- Job: joins a screw-in levelling foot to the underframe of a 1.85 t machine tool.
- Above it: the underside of a square steel tube, 101.6 mm wide with a 6.35 wall. Between its corner radii 76.2 mm is flat. A 22 mm hole in that wall lies on the foot's axis.
- Below it: the foot's M20 x 2.5 spindle, upright, which passes through into the tube. A lock nut 30 mm across flats tightens against the underside.
- Load: 8 kN downward, with the moving head and a stack of sheets both over this corner.
- Room: the tube's underside is 108 mm above the floor. The foot's own base and hexagon take the lowest 36.
- Indoors, dry, with wood dust.
- 240 a year.

The hole in the tube is 22 mm, too wide for an M20 thread, so the pad has to supply the thread. I make it from 19.05 mm mild steel plate, which gives nearly one diameter of engagement. Counting half the thread's cylinder, 8 kN / (0.5 x π x 20 x 19.05) is 13 MPa.

The pad is 76.2 mm square, the width of the flat between the tube's corner radii, so it seats fully and can be welded round its edge. The lock nut bears on its flat underside with room to spare.

It is laser-cut with 5 mm corner radii, and the central hole is tapped right through. Mild steel welds to the tube without preparation. The pad is painted together with the frame, with the thread masked.

CAD program (CadQuery, mm):

```python
"""Foot pad."""

import cadquery as cq

PLATE_19 = 19.05
FOOT_PAD = 76.2

result = (
    cq.Workplane("XY")
    .rect(FOOT_PAD, FOOT_PAD)
    .extrude(-PLATE_19)
    .edges("|Z")
    .fillet(5)
    .cut(cq.Workplane("XY").circle(20 / 2).extrude(-PLATE_19))
)
```
